Behind the skin of a kiosk's outer door, 802 mm wide, lies a welded frame, and this member forms both its top and its bottom between two upright stiles of 25 mm square tube. Along the top, a rubber seal pushes back with 60 N/m over 770 mm when the door is locked, and should be pressed evenly. The bottom member also parks a loose door stay, a 10 mm rod with two legs 190 mm apart that point down; the first leg stands 120 mm from the door's hinged edge, and the stay turns on it when it holds the door open. The frame is closed by welding and painted, and stands outdoors in rain; 400 members are needed a year.

Square tube, 25 × 25 × 1.5 mm in S235, matches the stiles and is sawn to length. Both ends are mitred at 45°, from 802 mm at the door's edge to 752 mm inside, so the welded corners leave no open tube end for rain.

A frame closed all round needs a vent while it is welded. Two holes do that and also take the stay. They are 10.5 mm across for the 10 mm rod, and lie 120 and 310 mm from the hinged edge. They pierce only the wall that faces the middle of the door. In the bottom rail that is the upper wall, so the legs drop in and stand on the sound lower wall, 23.5 mm below the rail's top.

These holes also let rain into the bottom rail while the door stands open. With an unbroken lower wall nothing would let it out, and the tube would rust from within. Two 6 mm drain holes therefore pierce the lower wall of the bottom rail, 40 mm from each end and clear of the stay's legs. They are drilled after welding and before painting. The top rail gets none, as there they would face the rain.

The seal hardly bends the tube: 5 × 0.06 × 752⁴ / (384 × 210,000 × 12,170) = 0.1 mm. The same piece serves top and bottom, and only the drains, drilled in the welded frame, set the bottom rail apart. The program draws the bottom rail, and a switch in it leaves the drains out for the top.

The model, in OpenSCAD:

```openscad
// HV door rail. x = 0 is the middle of its length, and the door's hinged edge lies at +x;
// +y points to the middle of the door, and z runs through the door's thickness.

$fn = 96;

eps = 0.01;
PLAY = 0.5;
MULLION = 60;
// the two partitions
LV_WALL = 455;
HV_WALL = 1325;
SIDE_OPENING = HV_WALL - LV_WALL - MULLION;
GAP = 4;
DOOR_TUBE_W = 25;
DOOR_TUBE_T = 25;
DOOR_TUBE_WALL = 1.5;
HV_DOOR_W = SIDE_OPENING - 2 * GAP;
STAY_D = 10;
STAY_LONG = 190;
STAY_EDGE = 120;
DRAIN_D = 6;
DRAIN_EDGE = 40;
// false for the top rail, where drains would face the rain
BOTTOM_RAIL = true;

module rectangle(u0, u1, v0, v1, r) {
    translate([u0 + r, v0 + r])
        offset(r = r)
            square([u1 - u0 - 2 * r, v1 - v0 - 2 * r]);
}

// Keeps what lies between 45 degree cuts at both ends of a member along x:
// it is long at y = 0, and shorter toward +y.
module mitres(long, wide, high) {
    translate([0, 0, -eps])
        linear_extrude(high + 2 * eps)
            polygon([
                [-long / 2 - eps, -eps],
                [long / 2 + eps, -eps],
                [long / 2 - wide - eps, wide + eps],
                [wide - long / 2 + eps, wide + eps]
            ]);
}

// Box section along x for a frame: it stands on z = 0, and its long side lies on y = 0.
module mitred_tube(wide, high, wall, long) {
    intersection() {
        rotate([90, 0, 90])
            linear_extrude(long + 2 * eps, center = true)
                difference() {
                    rectangle(0, wide, 0, high, 2 * wall);
                    rectangle(wall, wide - wall, wall, high - wall, wall);
                }
        mitres(long, wide, high);
    }
}

module stay_holes(width) {
    for (k = [0 : 1])
        translate([width / 2 - STAY_EDGE - k * STAY_LONG, DOOR_TUBE_W + eps, DOOR_TUBE_T / 2])
            rotate([90, 0, 0])
                cylinder(d = STAY_D + PLAY, h = DOOR_TUBE_WALL + 2 * eps);
}

// Drains through the lower wall of the bottom rail, drilled after welding and before painting.
module drain_holes(width) {
    for (s = [-1, 1])
        translate([s * (width / 2 - DRAIN_EDGE), -eps, DOOR_TUBE_T / 2])
            rotate([-90, 0, 0])
                cylinder(d = DRAIN_D, h = DOOR_TUBE_WALL + 2 * eps);
}

width = HV_DOOR_W;

difference() {
    mitred_tube(DOOR_TUBE_W, DOOR_TUBE_T, DOOR_TUBE_WALL, width);
    stay_holes(width);
    if (BOTTOM_RAIL)
        drain_holes(width);
}
```
